- Cushions the rear leg of a vertical-landing drone and grips the ground as the aircraft rears up on it.
- Datum: ground under the aircraft; x aft, z up, in mm.
- Leg: thin aluminium, 18 wide with edges rounded 8 deep, leaning 32° from upright. Side outline: (234, 37), (246, 21), (249, 12), (244, 4), (235, 3), (227, 8), (210, 29).
- The sole must lie at z = 0.
- Worst landing: 7.4 kg at 3 g on the two rear feet, 109 N each, with the aircraft's nose up by about 30°.
- Grass, gravel, rain and sun, -10 to +40 °C.
- 200 a year.

The leg's thin metal would dent on the first stone, so the foot has to wrap its end as well as pad it. Chloroprene rubber stands up to sun and rain, and a closed mould gives the fitted pocket. The core that forms it is drawn along the leg's 32° lean.

The cap is 26 mm high. It grows from an 18 x 13 mm sole to 40 x 23 mm at its upper rim. The pocket follows the leg with a 0.15 mm bond line, which leaves about 2.4 mm of rubber under the leg's lowest point. On the flanks it leaves 1.5 mm at the thinnest, about 10 mm above the ground, and 2.3 mm at the rim.

The sole's area is about 198 mm², but the aircraft lands nose-up, on the sole's rear edge. With about 2 mm of the 6 mm of rubber there squashed, roughly 110 mm² bears, so 109 N presses with about 1 MPa, still modest for rubber. As the aircraft rears up, the load moves to the same edge, which will wear first.

The part in FreeCAD (millimetres):

```python
"""Rear foot."""

import math
from itertools import accumulate

import FreeCAD as App
import Part
from FreeCAD import Vector

GLUE, SEAM = 0.15, 0.09  # bond line; how far a formed shell stands back from its seams
FRAME_HALF = 9
FRAME_ROUND = 8
FRAME_LINE = [
    (-215, 4), (-224, 8), (-227, 17), (-222, 34), (-208, 57), (-184, 83), (-153, 106), (-114, 130), (-78, 149), (-40, 162), (0, 170), (45, 174),
    (100, 170), (150, 160), (190, 153), (230, 151), (270, 157), (305, 172), (340, 197), (375, 226), (410, 248), (445, 260), (480, 263), (520, 259),
    (560, 247), (592, 229), (610, 212), (616, 202), (614, 193), (605, 190), (597, 195), (585, 206), (562, 219), (530, 231), (495, 238), (465, 237),
    (435, 228), (406, 211), (381, 190), (357, 166), (331, 144), (300, 124), (268, 110), (240, 103), (222, 97), (214, 84), (220, 62), (234, 37),
    (246, 21), (249, 12), (244, 4), (235, 3), (227, 8), (210, 29), (185, 62), (155, 93), (120, 115), (80, 126), (40, 129), (0, 126), (-40, 119),
    (-80, 106), (-120, 89), (-151, 71), (-180, 49), (-196, 29), (-202, 17), (-206, 8)]
REAR_FOOT = [(0, 241, 18, 13), (3, 240, 28, 19), (12, 237, 35, 22), (26, 228, 40, 23)]


def rim_points(line):
    """Points and directions round a smooth closed outline that runs clockwise, and how far round it each of them lies."""
    curve = Part.BSplineCurve()
    curve.interpolate(Points=[Vector(x, y, 0) for x, y in line], PeriodicFlag=True)
    marks = [0.0, *accumulate(math.dist(a, b) for a, b in zip(line, line[1:] + line[:1]))]
    steps = [a + (b - a) * f for a, b in zip(marks, marks[1:]) for f in (0, 0.5)] + marks[-1:]
    at = lambda m: curve.value(m % marks[-1])
    return [(at(m), (at(m + 0.01) - at(m - 0.01)).normalize()) for m in steps], steps


def spline_edge(points, marks, start, end):
    """A cubic spline that passes each point at its mark, with the given derivatives at its ends."""
    u = [marks[0]] * 3 + marks + [marks[-1]] * 3
    # Tridiagonal system for the poles: each pole is g - e * next pole
    g, e = points[0] + start * ((marks[1] - marks[0]) / 3), 0.0
    sweep = [(g, e)]
    for k in range(1, len(points) - 1):
        i = k + 3
        before = (u[i + 1] - u[i]) ** 2 / ((u[i + 1] - u[i - 1]) * (u[i + 1] - u[i - 2]))
        after = (u[i] - u[i - 1]) ** 2 / ((u[i + 1] - u[i - 1]) * (u[i + 2] - u[i - 1]))
        pivot = 1 - before - after - before * e
        g, e = (points[k] - g * before) * (1 / pivot), after / pivot
        sweep.append((g, e))
    poles = [points[-1], points[-1] - end * ((marks[-1] - marks[-2]) / 3)]
    for g, e in reversed(sweep):
        poles.append(g - poles[-1] * e)
    poles.append(points[0])
    poles.reverse()
    curve = Part.BSplineCurve()
    curve.buildFromPolesMultsKnots(poles, [4] + [1] * (len(points) - 2) + [4], marks, False, 3)
    return curve.toShape()


def pillow(line, levels, span=8):
    """A solid through one outline, set in by so much at each height: levels of (height, inset)."""
    spots, steps = rim_points(line)
    cuts, wires = [*range(0, len(spots) - 3, span), len(spots) - 1], []
    for high, inset in levels:
        points = [p + way.cross(Vector(0, 0, 1)) * inset + Vector(0, 0, high) for p, way in spots]
        pace = lambda k, j: spots[k][1] * ((points[k] - points[j]).Length / (spots[k][0] - spots[j][0]).Length)
        wires.append(Part.Wire([
            spline_edge(points[a:b + 1], [m - steps[a] for m in steps[a:b + 1]], pace(a, a + 1), pace(b, b - 1))
            for a, b in zip(cuts, cuts[1:])]))
    return Part.makeLoft(wires, True, False, False, 8)


def frame_levels(wall=0.0, start=0):
    return [((FRAME_HALF - wall) * math.sin(math.radians(a)) if a else SEAM, FRAME_ROUND - (FRAME_ROUND - wall) * math.cos(math.radians(a))) for a in range(start, 91, 15)]


def frame_body(wall=0.0, start=0):
    """The frame set in by wall, from so many degrees round its edge to its left face."""
    return pillow(FRAME_LINE, frame_levels(wall, start)).rotated(Vector(0, 0, 0), Vector(1, 0, 0), 90)


def frame_bed():
    """What is bonded over the frame is cut to this."""
    return frame_body(-GLUE, -90)


def foot_body(rows):
    slots = []
    for z, x, long, wide in rows:
        r = wide / 2
        s = long / 2 - r
        a, b = Vector(x - s, -r, z), Vector(x + s, -r, z)
        c, d = Vector(x + s, r, z), Vector(x - s, r, z)
        slots.append(Part.Wire([
            Part.LineSegment(a, b).toShape(),
            Part.Arc(b, Vector(x + s + r, 0, z), c).toShape(),
            Part.LineSegment(c, d).toShape(),
            Part.Arc(d, Vector(x - s - r, 0, z), a).toShape()]))
    return Part.makeLoft(slots, True, True)


result = foot_body(REAR_FOOT).cut(frame_bed())
Part.show(result)
```
